This part closes the rod end of an oval air cylinder and guides its piston rod. Origin: centre of the face away from the tube; z toward the tube, x toward the air side.

- Body section 120 x 48 mm; room up to z = 30.
- Piston rod 16 mm, on centre, with a bush 16 x 20 x 12 and a seal 16 x 24 x 5 put in from z = 0. A plate closes that face.
- Tube end face at z = 22: 102.4 x 41.4 mm outside up to z = 26.3 and 103 x 42 beyond, bore 96 x 35 flaring to 98.2 x 37.2 over the last 3 mm. It seals with a 2 mm O-ring, and its flat walls need support against bulging.
- Stop pad 28 x 4 mm with a 29.2 x 1.1 mm bead; the piston stops at z = 26.
- Tie rods M6 at (±52.5, ±16), 20 kN in all.
- Dowels 4 mm at (±55, 9), 4 mm proud.
- G1/4 port on the x side; 6 bar.
- 1,200 a year.

Rod, seal and dowels must share one axis system, so I cut the bush seat, seal recess and dowel holes in one set-up, in 6061-T6 flat bar.

The cap is 26 mm long. From z = 0 come a 24 mm recess, 6 mm deep, for the seal, and a 20 mm seat, 12 mm deep, for the bush. That leaves 4 mm of metal below the tube's floor.

The tube stands in a pocket 102.5 x 41.5 mm and 4 mm deep. With 0.05 mm a side it supports the flat walls. Inside it a spigot 2.5 mm high and 94.2 x 33.2 mm wide presses the O-ring against the tube's flare, squeezing it by about 18%. The pad snaps into an undercut in the spigot and stands 1.5 mm proud, which leaves air room under the piston.

The port sits at z = 13. A 7 mm drilling from it meets another at x = 36, which opens inside the spigot, so air enters within the seal.

The part in OpenSCAD (millimetres):

```openscad
// Front cap.

$fn = 96;

EPS = 0.01; // cutters overlap the faces that they open
POINT = 140; // drill point
LEAD = 0.3; // chamfer at the mouth of a hole
EDGE = 0.4; // broken edges
WIDTH = 120;
THICK = 48;
FRONT_CAP_L = 26;
TIE_X = 52.5;
TIE_Y = 16;
TIE_PLACES = [for (p = [[-1, -1], [1, -1], [1, 1], [-1, 1]]) [p.x * TIE_X, p.y * TIE_Y]];
TIE_HOLE = 6.6;
// a tapped or reamed hole over its drilled core: [d, depth, core, drilled]
DOWEL_PLACES = [[-55, 9], [55, 9]]; // both toward the back, so that the cap fits one way only
DOWEL_SLIP = [4.05, 5, 3.8, 6];
TUBE_W = 103;
TUBE_T = 42;
TUBE_WALL = 3.5; // the extrusion is cold-drawn over a mandrel to a bore of H11
BORE_W = TUBE_W - 2 * TUBE_WALL;
BORE_T = TUBE_T - 2 * TUBE_WALL;
TUBE_IN = 4; // a close pocket in each cap keeps the flat walls from bulging; the tube's whole end face bears on its floor
TUBE_PLAY = 0.05;
TUBE_STEP = 0.3;
TUBE_END = [TUBE_W - 2 * TUBE_STEP, TUBE_T - 2 * TUBE_STEP];
TUBE_POCKET = [for (size = TUBE_END) size + 2 * TUBE_PLAY];
CAP_SPIGOT_GAP = 0.9; // a low spigot stands in each pocket, so far inside the bore
CAP_SPIGOT_L = 2.5;
CAP_SPIGOT = [BORE_W - 2 * CAP_SPIGOT_GAP, BORE_T - 2 * CAP_SPIGOT_GAP];
CAP_SPIGOT_SUNK = TUBE_IN - CAP_SPIGOT_L;
PAD_D = 28;
PAD_IN = 2.5;
PAD_BEAD = 0.6; // the bead snaps into an undercut
PAD_BEAD_L = 1.1;
PAD_PLAY = 0.1;
PORT_THREAD = [13.16, 11, 11.8, 14]; // G1/4, ISO 228
PORT_Z = 13; // above each cap's lower face
AIRWAY_D = 7; // drilled way from port to bore
AIRWAY_X = 36;
AIRWAY_PAST = 4;
ROD_SEAL_D = 24;
ROD_SEAL_GROOVE = 6;
ROD_BUSH_D = 20; // the bush is pressed in on a sizing mandrel, which leaves its bore at 16 H7, as drawn
ROD_BUSH_L = 12;
ROD_HOLE = 16.5;
SEAL_LEAD = 0.55;

// A solid of revolution about z from its half section [r, z].
module turned(outline) {
    rotate_extrude() polygon(outline);
}

function point_of(d) = d / 2 / tan(POINT / 2);

// The room of a tapped or reamed hole, from z = 0 down.
module blind(hole) {
    r = hole[0] / 2;
    depth = hole[1];
    core = hole[2] / 2;
    drilled = hole[3];
    turned([
        [0, EPS], [r + LEAD, EPS], [r + LEAD, 0], [r, -LEAD], [r, -depth],
        [core, -depth], [core, -drilled], [0, -drilled - point_of(hole[2])]
    ]);
}

module drilled(d, depth) {
    turned([[0, EPS], [d / 2, EPS], [d / 2, -depth], [0, -depth - point_of(d)]]);
}

// The room of a flat-bottomed hole with its lead-in, from z = 0 down.
module bore(d, depth, lead = LEAD) {
    r = d / 2;
    turned([[0, EPS], [r + lead, EPS], [r + lead, 0], [r, -lead], [r, -depth], [0, -depth]]);
}

// A length of the body's section with its edges broken.
module stack_block(length) {
    translate([0, 0, length / 2]) hull() {
        cube([WIDTH, THICK - 2 * EDGE, length - 2 * EDGE], center = true);
        cube([WIDTH - 2 * EDGE, THICK, length - 2 * EDGE], center = true);
        cube([WIDTH - 2 * EDGE, THICK - 2 * EDGE, length], center = true);
    }
}

// An oval of overall size [width, thickness], which grows all round toward its top.
module oval(size, h, grow = 0) {
    hull()
        for (s = [-1, 1])
            translate([s * (size.x - size.y) / 2, 0, 0])
                cylinder(h = h, r1 = size.y / 2, r2 = size.y / 2 + grow);
}

module spigot() {
    translate([0, 0, -TUBE_IN - EPS]) hull() {
        oval(CAP_SPIGOT, CAP_SPIGOT_L - LEAD + EPS);
        oval([for (size = CAP_SPIGOT) size - 2 * LEAD], CAP_SPIGOT_L + EPS);
    }
}

// The room of a cap's tube pocket round its spigot, and of the pad's recess, from z = 0 down.
module tube_seat() {
    difference() {
        union() {
            translate([0, 0, -TUBE_IN]) oval(TUBE_POCKET, TUBE_IN + EPS);
            translate([0, 0, -LEAD]) oval(TUBE_POCKET, LEAD + EPS, LEAD + EPS);
        }
        spigot();
    }
    translate([0, 0, -CAP_SPIGOT_SUNK]) bore(PAD_D, PAD_IN);
    translate([0, 0, -CAP_SPIGOT_SUNK - PAD_IN])
        cylinder(h = PAD_BEAD_L + PAD_PLAY, r = PAD_D / 2 + PAD_BEAD + PAD_PLAY);
}

module air_port() {
    blind(PORT_THREAD);
    drilled(AIRWAY_D, WIDTH / 2 - AIRWAY_X + AIRWAY_PAST);
}

difference() {
    stack_block(FRONT_CAP_L);

    translate([0, 0, FRONT_CAP_L]) tube_seat();
    translate([0, 0, -EPS]) cylinder(h = FRONT_CAP_L + 2 * EPS, d = ROD_HOLE);
    for (p = TIE_PLACES)
        translate([p.x, p.y, -EPS]) cylinder(h = FRONT_CAP_L + 2 * EPS, d = TIE_HOLE);
    translate([AIRWAY_X, 0, FRONT_CAP_L])
        drilled(AIRWAY_D, FRONT_CAP_L - PORT_Z + AIRWAY_PAST);

    rotate([180, 0, 0]) bore(ROD_SEAL_D, ROD_SEAL_GROOVE, SEAL_LEAD);
    for (p = DOWEL_PLACES)
        translate([p.x, p.y, 0]) rotate([180, 0, 0]) blind(DOWEL_SLIP);
    translate([0, 0, ROD_SEAL_GROOVE]) rotate([180, 0, 0]) bore(ROD_BUSH_D, ROD_BUSH_L);

    translate([WIDTH / 2, 0, PORT_Z]) rotate([0, 90, 0]) air_port();
}
```
